Under the shoulder of each of a press's two guide rods goes a seat that carries the rod on the thin top of a moving carrier, which makes 600 seats a year. The rod is 16 mm in diameter and 288 mm long, with an M12 stem of 22 mm that passes a 13.5 mm hole in the carrier's 2.5 mm sheet and screws into a 12 mm pad below. It must stand square, since it runs in a long ball bush, and its shoulder has to lie at least 4 mm above the sheet, or its full diameter would not fill the bush at the end of the stroke.

Directly on the sheet, the rod's shoulder would bear only on the narrow ring between 13.5 and 16 mm, 58 mm². A plain collar of 20 mm spreads the clamping force over 171 mm², three times as much.

Its height is 7 mm. That lifts the rod 3 mm more than the bush needs. Collar, sheet and pad then add up to 21.5 mm, so the 22 mm stem still reaches through the whole thread; a collar over 7.5 mm high would begin to waste it.

Parallel faces matter most: an error of 0.05 mm across the 20 mm would lean the tip of the 288 mm rod by 0.7 mm. So the collar is drilled and parted from bar, and its second face is then turned parallel to the first. The 12.2 mm bore slips over the stem, and the upper rim has a 1 mm chamfer. Free-cutting steel suits such short turning work, and zinc plating protects it.

The part in FreeCAD (millimetres):

```python
"""Guide collar."""

import FreeCAD as App
import Part
from FreeCAD import Vector

GUIDE_COLLAR_D, GUIDE_COLLAR_BORE, GUIDE_COLLAR_H, GUIDE_COLLAR_EDGE = 20, 12.2, 7, 1

collar = Part.makeCylinder(GUIDE_COLLAR_D / 2, GUIDE_COLLAR_H)
top_edge = max(collar.Edges, key=lambda e: e.CenterOfMass.z)
collar = collar.makeChamfer(GUIDE_COLLAR_EDGE, [top_edge])
collar = collar.cut(Part.makeCylinder(GUIDE_COLLAR_BORE / 2, GUIDE_COLLAR_H + 2, Vector(0, 0, -1)))

result = collar
Part.show(result)
```
